The tray for a drone's GPS module hinges behind the tail, so that the module can lie level at different flight attitudes.

All sizes are from the hinge axis at mid-length, with the tray level. Two soft lugs press on the ends of a 20 mm long knuckle. An M3 screw enters from each side into a knurled threaded tube, 5 mm outside and 20 mm long, which must turn with the tray. Stops on the neighbours expect a flat floor 4.2 mm above the axis and a front wall 4 mm ahead of it; they limit the tilt to between 12° and 45° tail down.

The module is 23.5 mm square and 6 mm high, with 2 mm corner radii. It must go in and out without tools, see the sky and survive tumbles. Its lead leaves forward, close to the tray's bottom. Soft plastic is welcome but can't be printed in our shop. 1,500 a year.

Snapping a module in by hand needs walls that spread, so the tray is TPU, and moulded because the shop can't print it.

The box is 27 mm square and 10 mm high, with 1.5 mm walls and floor. That leaves a pocket 24 mm square at the bottom and open to the sky. Four lips reach 2 mm inward at the rim. Their undersides slope at 45°, so they keep the module in, with about 0.25 mm of play above it, and also strip off the mould's core. The mould parts at the rim and the box widens toward it. The cavity leaves first, and the walls are then free to spread.

Under the front edge is the 8 mm knuckle. Its 4.7 mm bore grips the 5 mm tube, so tube and tray turn together, and its ends are bevelled to enter between the lugs. A slot 8 mm wide and 3 mm high in the front wall lets the lead out.

The model, in build123d:

```python
"""GPS holder. The module snaps in under four ramped lips. The box widens toward its rim, so that it leaves the cavity before the lips strip off the core."""

from build123d import *

STANDOFF_D = 5
LEAD_IN = 0.3
TPU_DRAFT = 0.5
KNUCKLE_L = 20
FORK_H = 8
GPS_W, GPS_H, GPS_WALL, GPS_CORNER = 27, 10, 1.5, 2
GPS_LIP, GPS_LIP_T, GPS_LIP_L = 2, 0.5, 16.5  # its thickness at the tip, from where the underside falls at 45 degrees
GPS_FLOOR, KNUCKLE_R, KNUCKLE_BORE, KNUCKLE_LEAD_IN = 4.2, FORK_H / 2, STANDOFF_D - 0.3, 0.8  # the bore grips the knurled hinge tube
GPS_SLOT_W, GPS_SLOT_H = 8, 3


def both_sides(half):
    """A closed outline from its right half."""
    return [*half, *((-p[0], *p[1:]) for p in reversed(half) if p[0])]


def corners(points, convex, concave):
    """An outline anticlockwise, as (x, y, corner radius)."""
    if sum(a[0] * b[1] - b[0] * a[1] for a, b in zip(points, [*points[1:], points[0]])) < 0:
        points = points[::-1]
    out = []
    for a, b, c in zip([points[-1], *points], points, [*points[1:], points[0]]):
        turn = (b[0] - a[0]) * (c[1] - b[1]) - (b[1] - a[1]) * (c[0] - b[0])
        out.append((b[0], b[1], b[2] if len(b) > 2 else convex if turn > 0 else concave))
    return out


def outline(points, convex=0, concave=0):
    """The face inside an outline, with its corners rounded."""
    rows = corners(points, convex, concave)
    with BuildSketch() as face:
        Polygon(*[row[:2] for row in rows], align=None)
        for x, y, radius in rows:
            if radius:
                fillet(face.vertices().sort_by_distance((x, y, 0))[0], radius)
    return face.sketch


def gps_pocket():
    with BuildPart() as pocket:
        with BuildSketch(Plane.XY.offset(GPS_FLOOR + GPS_WALL)) as room:
            with Locations((0, KNUCKLE_R - GPS_W / 2)):
                Rectangle(GPS_W - 2 * GPS_WALL, GPS_W - 2 * GPS_WALL)
            chamfer(room.vertices(), GPS_CORNER - GPS_WALL / 2)
        extrude(amount=GPS_H, taper=-TPU_DRAFT)
    return pocket.part


def gps_lead_slot(reach=1):
    """The module's lead leaves through the front wall, just above the pocket's floor."""
    with BuildPart() as slot:
        with Locations((0, KNUCKLE_R - GPS_WALL, GPS_FLOOR + GPS_WALL)):
            Box(GPS_SLOT_W, GPS_WALL + reach, GPS_SLOT_H, align=(Align.CENTER, Align.MIN, Align.MIN))
    return slot.part


middle, tip, rim = KNUCKLE_R - GPS_W / 2, GPS_W / 2 - GPS_WALL - GPS_LIP, GPS_FLOOR + GPS_H
depth = GPS_LIP + GPS_WALL / 2
lip_plan = [(tip + depth, GPS_LIP_L / 2), (tip + GPS_LIP, GPS_LIP_L / 2), (tip, GPS_LIP_L / 2 - GPS_LIP)]
lip_section = [(tip, rim), (tip, rim - GPS_LIP_T), (tip + depth, rim - GPS_LIP_T - depth), (tip + depth, rim)]
with BuildPart() as lip:
    extrude(outline([*lip_plan, *((x, -y) for x, y in reversed(lip_plan))]), amount=rim)
    extrude(Plane.XZ * outline(lip_section), amount=GPS_LIP_L, both=True, mode=Mode.INTERSECT)
with BuildPart() as holder:
    with BuildSketch(Plane.YZ):
        Circle(KNUCKLE_R)
        Rectangle(2 * KNUCKLE_R, GPS_FLOOR, align=(Align.CENTER, Align.MIN))
    extrude(amount=KNUCKLE_L / 2, both=True)
    ends = [(KNUCKLE_L / 2 - KNUCKLE_LEAD_IN, -KNUCKLE_R), (KNUCKLE_L / 2, KNUCKLE_LEAD_IN - KNUCKLE_R), (KNUCKLE_L / 2, GPS_FLOOR)]
    extrude(Plane.XZ * outline(both_sides(ends)), amount=GPS_W, both=True, mode=Mode.INTERSECT)
    with Locations(Plane.YZ.offset(KNUCKLE_L / 2)):
        CounterSinkHole(KNUCKLE_BORE / 2, KNUCKLE_BORE / 2 + LEAD_IN, KNUCKLE_L + 1, counter_sink_angle=90)
    with BuildSketch(Plane.XY.offset(GPS_FLOOR)) as box:
        with Locations((0, middle)):
            Rectangle(GPS_W, GPS_W)
        chamfer(box.vertices(), GPS_CORNER)
    extrude(amount=GPS_H, taper=-TPU_DRAFT)
    add(gps_pocket(), mode=Mode.SUBTRACT)
    with Locations((0, middle)), PolarLocations(0, 4):
        add(lip.part)
    add(gps_lead_slot(), mode=Mode.SUBTRACT)

result = holder.part
```
